- Holds a servo motor's rear bearing behind the stator. Origin on the front joint face, z forward, y up; the rear face is at z −14.5.
- Front: housing spigot 56 × 1.6 mm, square notched body about 59 mm across. Four M3 screws pass through at (±26.0, ±15.9).
- Bearing 28 × 8 mm, z −2.5 to −10.5, must slide. Behind it are a 1.5 mm spring and a 27.98 mm plug from the next piece, up to z −12.
- The stator's resin end, 26.0 mm in outer radius, reaches z −7.1 outside radius 17.1, and z −2.1 inside it.
- Four power cores come in from the top through an 8.5 mm rubber collar centred at z −7.5. Three of them are already soldered to the stator when this piece goes on.
- Cable cap on top: two M2.5 screws at x ±12, z −6.5, 3.2 mm deep. From the rear, four M3 screws at (±15.9, ±25.4), 6 mm deep.
- An M3 earth lug needs a place inside.
- Radial load 91 N. 20,000 a year, from tools without slides.

The soldered cores decide the main feature. A closed hole could not be threaded over them, so the cable opening is a notch 8.5 mm wide, open toward the front. The piece slides on past the cores, and a straight-opening die can form the notch.

It is die-cast in A380. The 56.03 mm recess and the 28.02 mm bearing bore are turned in one chucking, so the bearing sits true to the spigot. The bore's 0.02 mm of play lets the outer ring slide under its spring.

The floor is 2.5 mm thick and lies at z −12, which leaves 4.9 mm behind the resin for the cores to turn. The bearing boss is at least 2.4 mm thick in the wall. Three ribs, 4 mm high, tie it to the outer wall.

A raised pad 1.6 mm high, also joined to boss and wall, takes the earth screw. The cap screws go into blind threads, 3.9 mm deep, so no water path opens there.

The model, in build123d:

```python
"""Rear bracket. Places named _AT count from the motor's flange face, 48.5 mm ahead of the origin."""

import math
from build123d import *

SIDE = 60
LOBE = 40  # width of each flat between two corner notches
LOBE_R = 2
NOTCH_R = 3.5
HOUSING_L = 48.5
BRACKET_L = 14.5
SEAM_STEP = 0.15
BRACKET_AT = -HOUSING_L
DRAFT = 0.5
LEAN = math.tan(math.radians(DRAFT))
STOCK = 0.5  # on the cast faces that are machined
LEAD_IN = 0.4
CAST_R = 0.8  # inside corners of the castings
SCREW_PCD, SCREW_SKEW = 60, 32
M3_CLEAR = 3.4
COVER_THREAD = 7.5
COVER_DRILL = 9.5
TIE_PCD, TIE_SKEW = 61, 31.5  # outside the housing's spigot
QUADRANTS = ((1, 1), (-1, 1), (-1, -1), (1, -1))
TIE_SPOTS = [(s * TIE_PCD / 2 * math.cos(math.radians(TIE_SKEW)), t * TIE_PCD / 2 * math.sin(math.radians(TIE_SKEW))) for s, t in QUADRANTS]
COVER_SPOTS = [(t * SCREW_PCD / 2 * math.sin(math.radians(SCREW_SKEW)), s * SCREW_PCD / 2 * math.cos(math.radians(SCREW_SKEW))) for s, t in QUADRANTS]
REAR_OD = 28
REAR_AT = -51  # front face of the rear bearing
REAR_SEAT_D = REAR_OD + 0.02  # the outer ring slides
PLAY = 0.05
SPIGOT_D, SPIGOT_L, SPIGOT_EDGE = 56, 1.6, 0.3  # on the housing, round the stator's seat
RECESS_D, RECESS_L = SPIGOT_D + 0.03, SPIGOT_L + 0.2  # in the bracket
BRACKET_FLOOR = 12
EARTH_R, EARTH_ANGLE, EARTH_BOSS = 21, -22.5, 1.6
CAP_THREAD, CAP_DRILL = 3.9, 4.6  # blind, so that no hole passes the gaskets
POWER_CAP_AT, POWER_SCREW_Y, POWER_HOLE_AT, POWER_HOLE_D = -55, 12, -56, 8.5


def polar(r, angle):
    return r * math.cos(math.radians(angle)), r * math.sin(math.radians(angle))


def turned(*points):
    """The solid of revolution about z of an outline of (r, z)."""
    with BuildPart() as p:
        with BuildSketch(Plane.XZ):
            Polygon(*points, align=None)
        revolve(axis=Axis.Z)
    return p.part


def bored(d, depth, pointed=False):
    """A hole from z = 0 downward, with a 140 degree drill's point if pointed."""
    return turned((0, 0), (d / 2, 0), (d / 2, -depth), (0, -depth - pointed * d / 2 * math.tan(math.radians(20))))


def tapped(d, pitch, thread, drilled):
    """A blind tapped hole from z = 0 downward."""
    r = (d - pitch) / 2
    return turned((0, 0), (d / 2, 0), (d / 2, -thread), (r, -thread), (r, -drilled), (0, -drilled - r * math.tan(math.radians(20))))


def body_section(inset):
    """The square with its four corner notches."""
    with BuildSketch() as s:
        Rectangle(SIDE - 2 * inset, LOBE - 2 * inset)
        Rectangle(LOBE - 2 * inset, SIDE - 2 * inset)
        corners = s.vertices().sort_by_distance((0, 0, 0))
        fillet(corners[:4], NOTCH_R + inset)
        fillet([v for v in s.vertices() if min(abs(v.X), abs(v.Y)) > LOBE / 2 - 1 and max(abs(v.X), abs(v.Y)) > SIDE / 2 - 1], LOBE_R - inset)
    return s.sketch


def body_length(front, rear, inset):
    """A drafted length of the body, narrowing toward the rear; inset is taken at z = 0."""
    with BuildPart() as p:
        with BuildSketch(Plane.XY.offset(front)):
            add(body_section(inset - front * LEAN))
        extrude(amount=rear - front, taper=DRAFT)
    return p.part


def on_top(z, inset, y=0):
    """A place on the drafted top flat of a length of the body, with z pointing out of it."""
    return Pos(y, SIDE / 2 - inset + z * LEAN, z) * Rot(-90 - DRAFT, 0, 0)


BRACKET_INSET = HOUSING_L * LEAN + SEAM_STEP
BRACKET_CAP_HOLES = [on_top(POWER_CAP_AT - BRACKET_AT, BRACKET_INSET, s * POWER_SCREW_Y) for s in (1, -1)]
EARTH_SPOT = polar(EARTH_R, EARTH_ANGLE)


def cable_notch():
    """Open toward the housing, so that the bracket slides on past the power cores."""
    r, z = POWER_HOLE_D / 2, POWER_HOLE_AT - BRACKET_AT
    with BuildPart() as p:
        with BuildSketch(Plane.XZ.offset(-SIDE / 2 - 1)):
            with BuildLine():
                Polyline((-r, z), (-r - 0.3, 1), (r + 0.3, 1), (r, z))
                ThreePointArc((r, z), (0, z - r), (-r, z))
            make_face()
        extrude(amount=6.5)
    return p.part


def bracket_casting():
    boss_top, floor, back, step = REAR_AT - BRACKET_AT, -BRACKET_FLOOR, -BRACKET_L - STOCK, STOCK - RECESS_L
    with BuildPart() as p:
        add(body_length(STOCK, back, BRACKET_INSET))
        add(turned((0, 1), (27.6, 1), (27.45, step), (26.65, step), (26.25, floor + 0.8), (25.45, floor), (17.6, floor), (16.8, floor + 0.8),
                   (16.45, boss_top), (13.7, boss_top), (13.2, back), (0, back)), mode=Mode.SUBTRACT)
        # Earth boss, tied to the hub and the wall
        with BuildSketch(Plane.XY.offset(floor)):
            with PolarLocations(EARTH_R, 1, EARTH_ANGLE):
                Rectangle(12, 7.5)
        extrude(amount=EARTH_BOSS, taper=5)
        # Ribs
        with BuildSketch(Plane.XY.offset(floor)):
            with PolarLocations(EARTH_R, 3, 180, 180):
                Rectangle(12, 2.4)
        extrude(amount=4, taper=3)
        fillet(p.faces().filter_by(Plane.XY).filter_by_position(Axis.Z, floor - PLAY, floor + PLAY).edges().filter_by(GeomType.LINE), CAST_R)
        add(cable_notch(), mode=Mode.SUBTRACT)
    return p.part


recess, seat, top, c, e = RECESS_D / 2, REAR_SEAT_D / 2, REAR_AT - BRACKET_AT, LEAD_IN, SPIGOT_EDGE
with BuildPart() as p:
    add(bracket_casting())
    # Joint face, recess and bearing bore, then the rear face
    add(turned((0, 4), (40, 4), (40, 0), (recess + e, 0), (recess, -e), (recess, -RECESS_L), (seat + c, -RECESS_L), (seat + c, top),
               (seat, top - c), (seat, c - BRACKET_L), (seat + c, -BRACKET_L), (40, -BRACKET_L), (40, -17), (0, -17)), mode=Mode.SUBTRACT)
    with Locations(*TIE_SPOTS):
        add(bored(M3_CLEAR, BRACKET_L), mode=Mode.SUBTRACT)
    with Locations(*[Pos(x, y, -BRACKET_L) * Rot(180, 0, 0) for x, y in COVER_SPOTS]):
        add(tapped(3, 0.5, COVER_THREAD, COVER_DRILL), mode=Mode.SUBTRACT)
    with Locations((*EARTH_SPOT, EARTH_BOSS - BRACKET_FLOOR)):
        add(bored(3, BRACKET_L), mode=Mode.SUBTRACT)
    with Locations(*BRACKET_CAP_HOLES):
        add(tapped(2.5, 0.45, CAP_THREAD, CAP_DRILL), mode=Mode.SUBTRACT)

result = p.part
```
